- Stops a robot's equipment lid at 90 degrees and keeps the wind from shutting it. One on each side; one hand must be able to release it.
- Datum: the hinge axis, with the lid shut; rearward and up.
- Pivot bush on the lid: (110.5, 11). Guide bush on the frame: (331.5, -13). Both have 8 mm pins.
- Between the faces that hold it on each bush there are 4.5 mm.
- Open, the lid leans past its balance and pulls on the stays. A person leaning on it can add 365 N, perhaps all on one stay.
- The shut lid must rest on its seal and not on the stay.
- Used outdoors, often wet, without grease.
- Yearly need: 600.

The distance between the bushes grows from 222 mm shut to 364 mm open, so a strip with a hole at one end and a slot at the other follows the lid, and the slot's end stops it. I cut it from 4 mm 5052, which leaves half a millimetre of play on the bushes, and anodise it for sliding.

Hole and slot are 8.25 mm wide. The slot starts 3 mm before the shut position, so the seal takes the lid. The 18 mm strip keeps 4.9 mm beside the slot: 365 / (2 x 4.9 x 4) = 9 MPa. The slot's end bends too, and needs testing.

At the open end the slot turns 7 mm sideways into a notch. On the left the notch faces up, so the stay drops over its bush and locks until it is lifted. The same piece goes on the right with its notch facing down, where it doesn't catch, so one hand frees the lid. In the notch the bush pulls 7 mm off the strip's middle and bends it. The slotted section's modulus is 195 mm3, so this adds 365 x 7 / 195 = 13 MPa: 22 MPa at the strip's edge, still little for 5052. The 4.9 mm wall round the notch is the weak spot. Nearly the whole pull goes over its top, 6.6 mm off the bush's middle, and its modulus is only 16 mm3: up to 365 x 6.6 / 16 = 151 MPa of bending, and 365 / (4.9 x 4) = 19 MPa of pull, 170 MPa in all. 5052-H32 can yield at 160 MPa, so the stay must be cut from 6061-T6 instead, which holds 240 MPa, and be tested with the bush in the notch too.

CAD program (build123d, mm):

```python
"""Lid stay. The origin is the axis of its pivot bush on the lid, not the hinge axis, and x runs along the slot. The end of its slot stops the lid, and the notch there drops over the bush."""

from build123d import *

BODY_HALF = 302                       # half the length of the robot's body
HINGE_T = 4.5
HINGE_Y = -BODY_HALF - HINGE_T
HINGE_Z = 132
LID_OPEN = 90
STAY_W, STAY_T, STAY_PIN, STAY_PLAY, STAY_NOTCH = 18, 4, 8, 0.25, 7      # a slotted stay on each side stops the open lid
STAY_PIVOT, STAY_GUIDE = (-196, 143), (25, 119)             # y (rearward from the robot's middle) and z (up from the ground) of its bushes on the lid and on the frame


def round_holes(places, diameter):
    with Locations(*places):
        Circle(diameter / 2, mode=Mode.SUBTRACT)


STAY_SHUT = Vector(*STAY_GUIDE) - Vector(*STAY_PIVOT)
STAY_OPEN = Vector(*STAY_GUIDE) - Vector(HINGE_Y, HINGE_Z) - (Vector(*STAY_PIVOT) - Vector(HINGE_Y, HINGE_Z)).rotate(Axis.Z, LID_OPEN)

near, far, slot = STAY_SHUT.length - 3, STAY_OPEN.length - STAY_PLAY / 2, STAY_PIN + STAY_PLAY
with BuildPart() as stay:
    with BuildSketch():
        for start, width, mode in ((0, STAY_W, Mode.ADD), (near, slot, Mode.SUBTRACT)):
            SlotCenterPoint(((start + far) / 2, 0), (far, 0), width, mode=mode)
            SlotCenterPoint((far, STAY_NOTCH / 2), (far, STAY_NOTCH), width, mode=mode)
        round_holes([(0, 0)], slot)
    extrude(amount=STAY_T)

result = stay.part
```
